Between the upper deck of a spraying drone and the cover above it, a 3 mm gap has to be closed against rain and wash water. In coordinates from the aircraft's centre, x rearward and y sideways, the cover's 2 mm wall has its outer face at x 246.3 in front and y ±174.7 at the sides, as far back as x 290. The deck's edge lies at x 242 and y ±179, and its full width ends at x 286. A battery socket stands on the deck from x 250 rearward, y ±55, and the cover's front wall is cut away for it across y ±56. Foam strips 8 mm thick on its sides meet the wall; they come down onto this seal in front of x 250, and onto the deck behind that. The yearly number is 300.

Foam 4 mm thick is pressed to 3 mm, a quarter, which seals without lifting the cover. The piece is laser-cut from sheet as one U, open toward the tail, so both front corners are free of joints.

The band is 5 mm wide. In front it covers x 244.5 to 249.5, so the wall stands on it with 1.8 mm to spare outside and 1.2 mm inside. That allows for some error in the formed wall. At this width all the way across, the band would pass 0.5 mm in front of the battery socket. The socket's own foam strips would touch its top, but behind it a slot 0.5 mm wide and 4 mm high would lead water under them to the dry side and, between y -45 and -15, straight down through a window in the deck. So between y -65 and 65 the front run is 6.5 mm wide: its rear edge lies at x 251, 1 mm past the front of socket and strip feet, and still presses on them if the foam is laid half a millimetre out.

The side arms run to x 286, where the deck begins to narrow. Under the wall the deck itself ends at about x 286.5, and foam past that has nothing to press on, so this seal leaves the last 4 mm under the cover's raised edge open on each side; arms that stopped at x 284 would leave 6 mm. Below the deck, the wall's upright edge at x 290 also stands about 4 to 6 mm clear of the frame rail's end; this seal can't reach that slot, which needs a foam strip of its own, carried up past the deck to the arm's end so that it closes the last 4 mm as well. One such strip for each side, 8 mm thick and about 70 mm long, is asked of the rear cover's designer. Until they are fitted, water can enter at both places.

CAD program (build123d, mm):

```python
"""Rear deck gasket."""

from build123d import *

SHOULDER_BOLT_X = (184, 265)
BEAM_X = (SHOULDER_BOLT_X[0], -122, -SHOULDER_BOLT_X[1])  # front bulkhead, bay divider, rear bulkhead
DECK_BEAM_Y = 95
GASKET_T = 4
FRONT_PLAN, FRONT_ROUND = [(177, 180), (296, 180), (398, 112)], (9, 60, 36)
REAR_PLAN, REAR_ROUND = [(243, 178), (393, 178)], (9, 52)
NOTCH_X = 290
SOCKET_FRONT, SOCKET_PRESS, SOCKET_SEAT_W = 250, 1, 130  # the battery socket's front face, and the foam pressed against it


def mirrored(half):
    """An outline that is symmetric about its first axis, from one half."""
    return [*((u, -v) for u, v in half), *reversed(half)]


def near(shapes, points):
    return [min(shapes, key=lambda s: (Vector(s.center()) - Vector(p)).length) for p in points]


def cover_plan(end, inset=0):
    """The outline of a cover at its rim, drawn toward +x."""
    half, radii = (FRONT_PLAN, FRONT_ROUND) if end > 0 else (REAR_PLAN, REAR_ROUND)
    with BuildSketch() as plan:
        Polygon(*mirrored(half), align=None)
        for (x, y), radius in zip(half, radii):
            fillet(near(plan.vertices(), [(x, y), (x, -y)]), radius + 8)
        if inset:
            offset(amount=-inset)
    return plan.sketch


def pierce(points, d):
    add([Pos(*point) * Face(Wire.make_circle(d / 2)) for point in points], mode=Mode.SUBTRACT)


end = -1

with BuildPart() as part:
    with BuildSketch():
        add(cover_plan(end, 1.5))
        add(cover_plan(end, 6.5), mode=Mode.SUBTRACT)
        Rectangle(2 * (NOTCH_X - 4), 400, mode=Mode.INTERSECT)  # as far as the deck keeps its full width
        if end > 0:  # eyes round the bulkhead's screws
            with Locations(*(heads := mirrored([(BEAM_X[0], DECK_BEAM_Y)]))):
                Circle(7.5)
            pierce(heads, 8.2)
        else:  # wider in front, to press on the battery socket and the feet of its foam strips
            with Locations((SOCKET_FRONT + SOCKET_PRESS, 0)):
                Rectangle(4, SOCKET_SEAT_W, align=(Align.MAX, Align.CENTER))
    extrude(amount=GASKET_T)

result = part.part
```
